On a forklift's mast, a shelf steadies the lift cylinder and anchors two lift chains. Your piece joins that shelf to the mast's top cross tie.

Datum: the tie's front face, at its lower edge, on the centreline.

- Tie: 20 mm thick and 110 mm high, with four 13.5 mm holes at 52 mm to each side, 15 and 91 mm up. M12 x 40 bolts come from behind.
- Shelf: 20 mm thick, underside 60 mm below the datum, 160 mm wide, cut to meet your piece.
- Chains: together they pull the shelf up with 11.1 kN, 93 mm forward of the tie.
- Moving inner frame: a cross bar passes 35 mm forward and rises to 70 mm below the datum. The frame's head comes down to 130 mm above it.

The piece must come off with the cylinder for repairs. 300 a year.

The shelf lies below the tie, so the piece is an upright plate that hangs down past it: 160 mm wide, from 75 mm below the datum to the tie's upper edge at 110 mm. The 15 mm below the shelf's underside leaves room for a weld there.

The chains' pull tries to peel the lower end off the tie. About the plate's middle it is 11.1 kN x 83 mm = 0.92 kN·m. Across the lower pair of holes, a 20 mm plate sees 102 MPa, well within S355.

The thickness also makes the thread. The M12 holes are tapped in the plate itself, and the 40 mm bolts end flush after 20 mm of tie and 20 mm of thread. Nothing stands out towards the moving cross bar, which passes 15 mm away, and one spanner from behind frees the whole bracket.

The plate is laser-cut, tapped and welded to the shelf.

The part in OpenSCAD (millimetres):

```openscad
// Bracket back, in the truck's coordinates: y runs forward and z up. The brief's datum is at (0, -185, 1985).

$fn = 96;

HEAVY = 20;
OUTER_Z = [150, 2210];
TIE_Y = -205;
TIE_HIGH = 110;
TIE_Z = [OUTER_Z[0], 560, 1985];
TIE_FRONT = TIE_Y + HEAVY;
SHELF_Z = 1925;
BRACKET_BOLTS = [for (x = [-52, 52], z = [2000, 2076]) [x, z]];

BOTTOM = SHELF_Z - 15;
TOP = TIE_Z[2] + TIE_HIGH;

eps = 0.01;

module back() {
    difference() {
        translate([-160 / 2, TIE_FRONT, BOTTOM])
            cube([160, HEAVY, TOP - BOTTOM]);

        for (p = BRACKET_BOLTS)
            translate([p[0], TIE_FRONT - eps, p[1]])
                rotate([-90, 0, 0])
                    cylinder(d = 12, h = HEAVY + 2 * eps);
    }
}

back();
```
